A tilting cradle is held level by a latch on each side, which drops behind a fixed hook. Positions are from the latch's pivot, with the cradle hanging; "forward" is away from the hook plate's body.

- Pivot: an 8 mm shoulder screw with 4.4 mm of free length.
- Hook plate: 3 mm thick, in the latch's own plane. On the way up the latch rides on its round edge, radius 55.8, centred 75 below. That is the latch's rest position.
- Latched: 10 degrees from rest, the tip bears on the hook's face 16.5 forward and 17.6 below, with up to 800 N, nearly toward the pivot.
- Release: a 6.5 mm cross rod, 33 above, is welded to both latches and turns them up to 32 degrees from rest. A fixed 6.5 mm rod, 21 forward and 1 above, stops them.
- 8,000 a year, in dust and damp.

Everything happens in one plane, so a flat plate does the job. It is mild steel, 3 mm thick to match the hook plate, blanked in a die, tumbled and powder coated after welding.

The pawl reaches 24 mm from the pivot, at 40 degrees forward of straight down, and works as a short strut. At 9 mm wide it carries 800/(9 x 3) = 30 MPa in compression. The tip bears about 2.9 mm off the pawl's middle line, which adds 800 x 2.9/(3 x 9²/6) = 57 MPa of bending. The sum, 87 MPa, is well under the 235 MPa at which mild steel yields. Its tip corners have a 2 mm radius, to ride on the round edge and seat on the hook's face. Behind the tip the plate is cut back in an 8 mm curve.

The pivot hole is 8.3 mm. About 0.14 mm of play is left once both sides of the hole are coated.

Above the pivot the plate widens to 21 mm. A 6.7 mm hole takes the cross rod, with more than 7 mm of metal round it for the weld. All outer corners are rounded for the die.

CAD program (OpenSCAD, mm):

```openscad
// Latch at rest, with the cradle hanging: v (X) runs rearward and w (Y) up, from its pivot.

$fn = 96;

HOLE_PLAY = 0.2;  // round what is put through a hole and welded or clamped
ROD_D = 6.5;  // cross rod
PLATE_T = 3;
LATCH_HOLE = 8.3;
PAWL_L = 24;
PAWL_W = 9;
PAWL_R = 2;
PAWL_ANGLE = 40;
TAIL_L = 33;
TAIL_R = 11;

// A (v, w) point turned the way the cradle tilts: top rearward.
function turned(point, angle) =
    [point[0] * cos(angle) + point[1] * sin(angle),
     -point[0] * sin(angle) + point[1] * cos(angle)];

// A point from the latch's pivot: along the pawl, and across it, rearward and down.
function on_pawl(along, inward) = turned([inward, -along], PAWL_ANGLE);

function xy(corner) = [corner[0], corner[1]];
function unit(v) = v / norm(v);

// The points of the arc that rounds a (v, w, radius) corner.
function corner_arc(before, corner, after) =
    let (
        point = xy(corner),
        radius = corner[2],
        back = unit(xy(before) - point),
        ahead = unit(xy(after) - point),
        half = acos(back * ahead) / 2,
        start = point + back * radius / tan(half),
        centre = point + unit(back + ahead) * radius / sin(half),
        from = atan2(start[1] - centre[1], start[0] - centre[0]),
        sweep = -sign(cross(back, ahead)) * (180 - 2 * half),
        steps = max(2, ceil(abs(sweep) * $fn / 360))
    )
    [for (i = [0 : steps])
        let (a = from + sweep * i / steps)
        centre + radius * [cos(a), sin(a)]];

LATCH_OUTLINE = [
    concat(on_pawl(PAWL_L, -PAWL_W / 2), PAWL_R),
    concat(on_pawl(PAWL_L, PAWL_W / 2), PAWL_R),
    concat(on_pawl(13, PAWL_W / 2), 6),
    [-1, -9, 8],
    [9, -8, 8],
    [TAIL_R, TAIL_L + TAIL_R, 10],
    [-TAIL_R, TAIL_L + TAIL_R, 10],
    concat(on_pawl(8, -PAWL_W / 2), 3)
];
LATCH_HOLES = [[[0, 0], LATCH_HOLE], [[0, TAIL_L], ROD_D + HOLE_PLAY]];

module rounded_outline(corners) {
    n = len(corners);
    polygon([
        for (i = [0 : n - 1])
            for (p = corner_arc(corners[(i + n - 1) % n], corners[i], corners[(i + 1) % n]))
                p
    ]);
}

module latch() {
    linear_extrude(height = PLATE_T)
        difference() {
            rounded_outline(LATCH_OUTLINE);
            for (hole = LATCH_HOLES)
                translate(hole[0])
                    circle(d = hole[1]);
        }
}

latch();
```
